We need the output gear of a side brush drive in a robot vacuum cleaner, 600,000 a year. It turns upright at 140 rpm with up to 0.2 N m when jammed. Heights are measured down from the inner face of the gearbox lid.

An acetal pinion of module 0.8 with 12 teeth, shifted by +0.3, drives it at 17.6 mm centres between 7.5 and 12.9. Between 4.0 and 7.5 a neighbouring wheel comes within 2.8 mm of the axis. The lid offers a bearing hole 4.3 mm wide and 1.4 deep; the case floor, from 13.3 to 18.1, has one of 8.1 mm. Below it the brush hub, its top face at 20.3, has a 5.1 mm square socket reaching to 29.8. Two sprung beads in the socket stand 2.1 mm from the axis at 27.1, and the brush must click on and pull off by hand. Hair and dust surround the lower end.

One nylon moulding combines wheel, both journals and the brush's square, so nothing has to be pressed or keyed together. Nylon also runs well against the acetal pinion.

The ratio comes from the centres: 2 × 17.6 / 0.8 − 12 = 32 teeth. They are 5 mm wide, with a 2.4 mm web. The upper journal is only 4.3 mm at its root, because the neighbouring wheel leaves a radius of 2.8. The lower one is 8 mm and takes the brush's side load. A 10.5 mm collar runs on the case floor with 0.1 mm to spare, and the upper journal has 0.15 mm at its end.

The 5 mm square starts at a shoulder that seats the hub. At 0.2 N m its shear stress at the shoulder is about 8 MPa, which nylon carries easily. A groove about 0.4 mm deep takes the beads. It runs right round the square, because the brush fits in four positions: with grooves on two faces only, the beads would meet plain faces in two of them, bent back by 0.3 mm, so that nothing would click and only friction would hold the brush. The groove leaves a neck 4.1 mm across its flats, with a wall of 0.7 mm at the thinnest, but most of the torque passes into the hub above it. Two slides in the mould form the groove; they part at opposite corners of the neck. A 2.7 mm hole up the middle evens out the walls and prevents sink in the journal.

The model, in build123d:

```python
"""Brush gear."""

import math
from functools import cache
from build123d import *

DRAFT = 0.6
WALL = 2.2
SIDES = (1, -1)  # left, right
FLOOR_T = 2.8
LEDGE_Z = 17.5
BRUSH_STAGE = (0.8, 12, 32)
SHIFT, BACKLASH = 0.3, 0.1  # of the module, on each gear
LEVEL_3 = (7.9, 12.9)
GEAR_ROOM = 13.3
JOURNAL_SEAT = 1.4
CASE_DEPTH = WALL + GEAR_ROOM
END_PLAY = 0.15
HUB_Z = (6, 15.5)
SQUARE = 5
JOURNAL_D = 8
HUB_BEAD = (2.1, 8.7)  # crest of the beads that clip the hub on
SIDE_CASE_Z = LEDGE_Z + FLOOR_T
SIDE_LID_Z = SIDE_CASE_Z + CASE_DEPTH


def toward(start, length, angle):
    return (start[0] + length * math.cos(math.radians(angle)), start[1] + length * math.sin(math.radians(angle)))


def tip_radius(stage):
    return stage[0] * (stage[2] / 2 + 1 - SHIFT)


def outline(*corners):
    """A polygon; a corner's third number is its radius."""
    area = sum(a[0] * b[1] - b[0] * a[1] for a, b in zip(corners, corners[1:] + corners[:1]))
    with BuildSketch() as sketch:
        Polygon(*[corner[:2] for corner in corners[::1 if area > 0 else -1]], align=None)
        for corner in corners:
            if len(corner) > 2 and corner[2]:
                fillet(sketch.vertices().sort_by_distance((*corner[:2], 0))[0], corner[2])
    return sketch.sketch


def plate(x0, x1, y0, y1, radius=0, grow=0):
    x0, x1, y0, y1 = min(x0, x1), max(x0, x1), min(y0, y1), max(y0, y1)
    with BuildSketch() as sketch:
        with Locations(((x0 + x1) / 2, (y0 + y1) / 2)):
            if radius:
                RectangleRounded(x1 - x0 + 2 * grow, y1 - y0 + 2 * grow, radius + grow)
            else:
                Rectangle(x1 - x0 + 2 * grow, y1 - y0 + 2 * grow)
    return sketch.sketch


def discs(diameter, *places, bore=0):
    with BuildSketch() as sketch:
        with Locations(*(places or [(0, 0)])):
            Circle(diameter / 2)
            if bore:
                Circle(bore / 2, mode=Mode.SUBTRACT)
    return sketch.sketch


def gear_outline(module, teeth, shift):
    """Involute teeth of 20 degrees, the first one on +x."""
    pitch, pressure = module * teeth / 2, math.radians(20)
    base, tip, root = pitch * math.cos(pressure), pitch + module * (1 + shift), pitch - module * (1.25 - shift)
    involute = lambda angle: math.tan(angle) - angle
    thick = (math.pi / 2 + 2 * shift * math.tan(pressure) - BACKLASH) / teeth
    half = lambda r: math.degrees(thick + involute(pressure) - involute(math.acos(min(base / r, 1))))
    start, edges = max(base, root), []
    for k in range(teeth):
        point = lambda r, side, step=0: toward((0, 0), r, 360 * (k + step) / teeth + side * half(r))
        for side in SIDES:
            edges.append(Edge.make_three_point_arc(point(start, side), point((start + tip) / 2, side), point(tip, side)))
            if root < base:
                edges.append(Edge.make_line(point(root, side), point(base, side)))
        edges += [Edge.make_line(point(tip, -1), point(tip, 1)), Edge.make_line(point(root, 1), point(root, -1, 1))]
    return Face(Wire(edges))


def wheel_outline(stage):
    return gear_outline(stage[0], stage[2], -SHIFT)


def prism(sketches, start, end, taper=DRAFT, plane=Plane.XY):
    """Sketches extruded from the level start, where they have their size, to end, narrowing on the way."""
    solids = []
    for face in (f for sketch in (sketches if isinstance(sketches, list) else [sketches]) for f in sketch.faces()):
        solid = Solid.extrude(face.moved(Pos(0, 0, start)), (0, 0, end - start))
        if taper:
            walls = [f for f in solid.faces() if abs(f.normal_at().Z) < 0.5]
            solid = solid.draft(walls, Plane((0, 0, start), z_dir=(0, 0, end - start)), taper)
        solids.append(solid.moved(plane.location))
    return Part(solids)


def pad(sketches, start, end, taper=DRAFT, plane=Plane.XY):
    add(prism(sketches, start, end, taper, plane).solids())


def pocket(sketches, start, end, taper=DRAFT, plane=Plane.XY):
    add(prism(sketches, start, end, taper, plane).solids(), mode=Mode.SUBTRACT)


def webbed_wheel(stage, level, hub):
    """Rim and hub of an output gear, with a web in the middle."""
    rim = 2 * tip_radius(stage) - 4.5 * stage[0] - 4.4
    with BuildPart() as part:
        pad(wheel_outline(stage), *level, 0)
        for face, way in zip(level, SIDES):
            pocket(discs(rim, bore=hub), face, face + way * 1.3, 5)
    return part.part


def bead_groove(reach=SQUARE):
    """One side of the groove round the square; it runs out past the corners."""
    (x, z), r = HUB_BEAD, SQUARE / 2
    section = [(reach, z - 0.65), (r, z - 0.65), (x - 0.05, z - 0.15), (x - 0.05, z + 0.3), (r, z + 1.15), (reach, z + 1.15)]
    return prism(outline(*[(across, SIDE_LID_Z - height) for across, height in section]), -reach, reach, 0, Plane.XZ)


@cache
def make_brush_gear():
    """Output of a side brush drive, with its journal and the square for the brush.

    z = 0 is the lid's inner face and z points down, so the model stands upside down.
    Sizes named _Z, and the beads' height, count up from the room's floor instead.
    """
    shoulder = SIDE_LID_Z - HUB_Z[1]
    with BuildPart() as part:
        add(webbed_wheel(BRUSH_STAGE, LEVEL_3, JOURNAL_D + 3))
        pad(discs(4.3), LEVEL_3[0], END_PLAY - JOURNAL_SEAT)
        pad(discs(JOURNAL_D + 2.5), LEVEL_3[1], GEAR_ROOM - 0.1, 0)
        pad(discs(JOURNAL_D), LEVEL_3[1], shoulder)
        pad(plate(-SQUARE / 2, SQUARE / 2, -SQUARE / 2, SQUARE / 2, 0.5), shoulder, SIDE_LID_Z - HUB_Z[0] - 1.2)
        pocket(discs(2.7), SIDE_LID_Z - HUB_Z[0] - 1.2, LEVEL_3[0] + 1.5)
        for turn in (0, 90, 180, 270):  # the brush clicks on in any of its four positions
            add(Rot(0, 0, turn) * bead_groove(), mode=Mode.SUBTRACT)
    return part.part


result = make_brush_gear()
```
